A cart's control cabinet slides out 450 mm on drawer slides, and its cables follow in an energy chain. Design the bracket on the cabinet's back that holds the chain's moving end.
- The chain's end piece is 40 mm long and stands on a level face. Its two M5 screws are 102 mm apart, 200 mm behind the cabinet.
- That face is 97 mm above the cabinet's floor. The cabinet's back is flat 2 mm steel and can be welded.
- Above the bracket, cable plugs stand up to 72 mm out of the back. The lowest plug's underside is 107 mm above the floor.
- The chain's lower run passes underneath, so the screws can't be held from below.
- Allow 100 N downward at the chain's end, for cables and a careless hand.
- 40 a year.

The chain's end has to stand well behind the plugs, so that the cables can bend down into it. That makes the bracket a shelf: one S235 plate, 4 mm thick and 124 mm wide, laser-cut and bent once.

The shelf is 220 mm long and so supports the whole 40 mm end piece. Its level top stays 10 mm below the lowest plug. A 70 mm leg turns down against the cabinet and spreads the weld over the thin sheet.

With 100 N at 200 mm, the bend sees 20,000/(124 x 4²/6) = 60 MPa and the shelf itself bends about 2 mm. The cabinet's 2 mm back flexes too, which this sum leaves out, so the end sinks a few millimetres in all; the chain doesn't notice that either. Hang 10 kg on the first one's end and see that the back springs flat again. The two M5 threads are cut in the plate itself, so the screws go in from above without nuts.

CAD program (CadQuery, mm):

```python
"""Chain carrier. y = 0 is the cabinet's back, z = 0 the shelf's top, 97 mm above the cabinet's floor."""

import cadquery as cq

CAB_D = 350
CAB_FRONT = -2430
CHAIN_Y = -1880
CHAIN_END_L = 40
CHAIN_SCREW_X = 51
CARRIER_W = 124
CARRIER_T = 4
CARRIER_R = 5
CARRIER_H = 70

CAB_BACK = CAB_FRONT + CAB_D
CARRIER_L = CHAIN_Y + CHAIN_END_L / 2 - CAB_BACK
CARRIER_BEND = CARRIER_R + CARRIER_T
CARRIER_TAPS = [(side * CHAIN_SCREW_X, CHAIN_Y - CAB_BACK) for side in (-1, 1)]

result = (
    cq.Workplane("YZ")
    .moveTo(CARRIER_L, 0)
    .lineTo(CARRIER_BEND, 0)
    .tangentArcPoint((0, -CARRIER_BEND), relative=False)
    .lineTo(0, -CARRIER_H)
    .lineTo(CARRIER_T, -CARRIER_H)
    .lineTo(CARRIER_T, -CARRIER_BEND)
    .tangentArcPoint((CARRIER_BEND, -CARRIER_T), relative=False)
    .lineTo(CARRIER_L, -CARRIER_T)
    .close()
    .extrude(CARRIER_W / 2, both=True)
    .copyWorkplane(cq.Workplane("XY"))
    .pushPoints(CARRIER_TAPS)
    .hole(5)  # M5
)
```
